- Datum: middle of a 3 x 18 mm cross pin that this part carries square to its axis; z up.
- Job: in an electric gripper, climbs a turning screw and lifts two levers by that pin.
- Screw: Tr10 x 2, stainless, 9.5 mm of thread. Its tip is at z 9.0 with the gripper open and z 3.5 closed. A 10.6 mm collar starts 12.5 above the tip.
- Guide: a 14 mm bore in an aluminium body. Two keyways in its wall, 3.1 wide and 21.4 across, take the ends of the pin and keep this part from turning; their roofs stop the pin 0.15 past closing.
- Levers: two eyes side by side on the pin, 4.8 wide together, 3 mm in radius. Their arms are 5 thick where they enter this part; they lie level when closed and rise outward at 21° when open.
- Stop: a flat steel plate lies 3.5 below the pin at full opening; this part must land on it before the eyes do.
- Load 205 N, travel 5.5 mm at 22 mm/s, every few seconds, greased for life.
- 2,000 a year.

It slides on a stainless thread and in an aluminium bore under grease, which suits phosphor bronze. I turn and thread it from bar, then mill the slot and ream the pin hole.

The outside is 13.95, for 0.05 play in the guide. The thread runs from z 6 to the top at z 15.5, which leaves 0.5 under the screw's collar when closed. About 5.5 mm of full thread stays engaged at the least, 2.7 turns of 28 mm² each, so the flanks see about 2.7 MPa.

A slot 5.2 wide takes the lever eyes and runs up to z 6, because the arms rise at 21° when open. Between z 3 and 6 the bore opens to 10.6, so the screw's tip can pass below the thread when closed.

The foot ends at z -3.35: it meets the plate just after full opening, while the eyes still clear it by about 0.3. The cross pin is pressed into 2.98 holes on both sides of the slot.

The part in FreeCAD (millimetres):

```python
"""Drive nut. The origin is the middle of the cross pin."""

import FreeCAD as App
import Part
from FreeCAD import Vector
from math import radians, tan

LEAD = 2
LEAD_IN = 0.3
PIN_D = 3
PIN_PRESS = 0.02
PIN_PRESS_D = PIN_D - PIN_PRESS
PIVOT_LEAD_IN = 0.5
TR_PITCH_D = 9
TR_NUT_BORE = 8
TR_NUT_D = 10.5
TR_ANGLE = 30
TR_NUT_FLAT = 0.6
NUT_D = 13.95
NUT_TOP = 15.5
NUT_FOOT = 3.35
NUT_SLOT_TOP = 6
NUT_RELIEF_D = 10.6
NUT_RELIEF_L = 3
SLOT_W = 5.2


def slope(height, angle):
    return height * tan(radians(angle))


def turned(*points):
    """The solid of a half section (radius, z) about z."""
    corners = [Vector(x, 0, z) for x, z in points]
    face = Part.Face(Part.makePolygon(corners + corners[:1]))
    return face.revolve(Vector(0, 0, 0), Vector(0, 0, 1), 360)


def through(d, depth, mouth=LEAD_IN):
    """A through hole from y = 0 along +y, with a lead-in at its mouth."""
    # both ends run on past the round surface of the part
    cone = Part.makeCone(d / 2 + 2 * mouth, d / 2, 2 * mouth, Vector(0, -mouth, 0), Vector(0, 1, 0))
    hole = Part.makeCylinder(d / 2, depth, Vector(0, mouth, 0), Vector(0, 1, 0))
    return cone.fuse(hole)


def flared(length, width, depth):
    """A slot along x from z = 0 up, with a lead-in along its mouth."""
    w = width / 2
    points = [(-w - LEAD_IN, 0), (w + LEAD_IN, 0), (w, LEAD_IN), (w, depth), (-w, depth), (-w, LEAD_IN)]
    corners = [Vector(-length / 2, y, z) for y, z in points]
    return Part.Face(Part.makePolygon(corners + corners[:1])).extrude(Vector(length, 0, 0))


def thread_turn(root_d, open_d, flat):
    """One turn of a right-hand trapezoidal groove, flat wide at root_d and open at open_d."""
    wide = flat + 2 * slope(abs(open_d - root_d) / 2, TR_ANGLE / 2)
    helix = Part.makeHelix(LEAD, LEAD, TR_PITCH_D / 2)
    points = [(root_d / 2, flat / 2), (root_d / 2, -flat / 2), (open_d / 2, -wide / 2), (open_d / 2, wide / 2)]
    corners = [Vector(x, 0, z) for x, z in points]
    profile = Part.makePolygon(corners + corners[:1])
    return Part.Wire(helix.Edges).makePipeShell([profile], True, True)


r, bore, relief, relief_from = NUT_D / 2, TR_NUT_BORE / 2, NUT_RELIEF_D / 2, NUT_SLOT_TOP - NUT_RELIEF_L
nut = turned((bore, -NUT_FOOT), (r - LEAD_IN, -NUT_FOOT), (r, LEAD_IN - NUT_FOOT), (r, NUT_TOP - 2 * LEAD_IN), (r - 2 * LEAD_IN, NUT_TOP),
             (bore + LEAD_IN, NUT_TOP), (bore, NUT_TOP - LEAD_IN), (bore, NUT_SLOT_TOP), (relief, NUT_SLOT_TOP), (relief, relief_from), (bore, relief_from))
groove = thread_turn(TR_NUT_D, TR_NUT_BORE - 0.4, TR_NUT_FLAT)
for z in range(NUT_SLOT_TOP - LEAD, int(NUT_TOP) + LEAD, LEAD):
    nut = nut.cut(groove.translated(Vector(0, 0, z)))
nut = nut.cut(flared(2 * NUT_D, SLOT_W, NUT_FOOT + NUT_SLOT_TOP).translated(Vector(0, 0, -NUT_FOOT)))
nut = nut.cut(through(PIN_PRESS_D, NUT_D, PIVOT_LEAD_IN).translated(Vector(0, -r, 0)))

result = nut.removeSplitter()
Part.show(result)
```
